This shaft carries one drive wheel of a 100 kg robot and brings it the torque of a gear inside a closed, greased case.

Positions run outward from the inner bearing's outward face:
- Two 6004 bearings, 20 mm bore and 12 mm wide: from −12 to 0, and from 30 to 42 mm.
- Gear, 22 mm bore with a 6 mm key: from 14 to 28 mm. A loose ring fills the 2 mm to the outer bearing.
- Lip seal for 20 mm: from 44 to 51 mm.
- Wheel hub, 16 mm bore with a 5 mm key: from 55 to 84 mm, held by an M6 screw and washer on the end.

Gear, ring, outer bearing, seal and hub all go on from the wheel's end. The wheel's load acts at 67 mm: 981 N at worst, with 16.5 N m of torque. 400 a year.

Since nearly everything goes on from the wheel's end, the diameters fall that way: a 26 mm shoulder, then 22, 20 and 16 mm. The inner bearing goes on from the other end, against the same shoulder.

The shaft is 95 mm long. It ends 1 mm inside the hub, so the end screw's washer clamps the hub and not the shaft.

The weakest place is where the hub's key seat starts, 9 mm from the load. There 8.8 N m of bending and 16.5 N m of torque give about 48 MPa combined. 42CrMo4 leaves ample room for the notch and for endless reversals.

It is turned, the key seats are milled, and the seats are ground between centres. The gear seat is 0.03 mm over size for a press fit and has a lead-in cone. A 3 mm cone before the seal's track lets the lip slide on uncut. The end has an M6 thread 15 mm deep.

The model, in CadQuery:

```python
"""Axle."""

import cadquery as cq

PITCH = {3: 0.5, 4: 0.7, 5: 0.8, 6: 1, 8: 1.25}  # ISO metric coarse
LID_Y = 108
LID_T = 15
ROOM = 30
CASE_Y = LID_Y + LID_T
AXLE_BEARING = (20, 27, 42, 12)
SEAL = (20, 35, 7)
SLOW_AT, SLOW_W = 14, 14  # the slow gear's start and width, from the inner bearing's outward face (z = 0)
GEAR_SEAT = 22
HUB_BORE = 16
HUB_Y = 178
HUB_L = 29
PRESS = 0.03
PLAY = 0.03
GEAR_LEAD = (1.5, 0.4)
SEAL_LEAD = (3, 1)


def tapped(body, d, depth):
    """A blind thread down from the top face, drilled three pitches deeper."""
    top = body.faces(">Z").workplane(origin=(0, 0, 0))
    return top.cboreHole(round(d - PITCH[d], 1), d, depth, depth + 3 * PITCH[d])


K6 = 0.01
KEYS = {  # DIN 6885 A: shaft, width and height, length, depth in the shaft, depth in the hub
    "gear": (GEAR_SEAT, 6, 10, 3.5, 2.8), "hub": (HUB_BORE, 5, 20, 3, 2.3)}
KEY_AT = {"gear": SLOW_AT + SLOW_W / 2, "hub": HUB_Y - CASE_Y + 13}


def make_key(key):
    """As it lies in its shaft, on the side of +x."""
    shaft, width, length, depth, _ = KEYS[key]
    return (
        cq.Workplane("YZ")
        .workplane(offset=shaft / 2 - depth)
        .center(0, KEY_AT[key])
        .slot2D(length, width, 90)
        .extrude(width)
    )


def turned(steps, lead=0.5, cones=()):
    """A shaft of (diameter, from, to) steps, with a lead-in at both ends. cones: (step, its end, length, depth) of the lead-ins between."""
    outline = [(d / 2, z) for d, start, end in steps for z in (start, end)]
    shaft = (
        cq.Workplane("XZ")
        .polyline([(0, steps[0][1]), *outline, (0, steps[-1][2])])
        .close()
        .revolve(360, (0, 0), (0, 1))
        .faces("<Z or >Z")
        .edges()
        .chamfer(lead)
    )
    for (d, start, _), z, length, depth in cones:
        cone = (
            cq.Workplane("XZ")
            .polyline([(d / 2 - depth, z), (d / 2, z), (d / 2, z + (length if z == start else -length))])
            .close()
            .revolve(360, (0, 0), (0, 1))
        )
        shaft = shaft.cut(cone)
    return shaft


AXLE = ((AXLE_BEARING[0] + K6, -AXLE_BEARING[3], 0), (26, 0, SLOW_AT), (GEAR_SEAT + PRESS, SLOW_AT, SLOW_AT + SLOW_W),
        (AXLE_BEARING[0] + K6, SLOW_AT + SLOW_W, ROOM + AXLE_BEARING[3]), (SEAL[0] - PLAY, ROOM + AXLE_BEARING[3], HUB_Y - CASE_Y),
        (HUB_BORE - PLAY, HUB_Y - CASE_Y, HUB_Y - CASE_Y + HUB_L - 1))
AXLE_CONES = [(AXLE[2], AXLE[2][2], *GEAR_LEAD), (AXLE[4], AXLE[4][2], *SEAL_LEAD)]

shaft = turned(AXLE, cones=AXLE_CONES).cut(make_key("gear")).cut(make_key("hub"))

result = tapped(shaft, 6, 15)
```
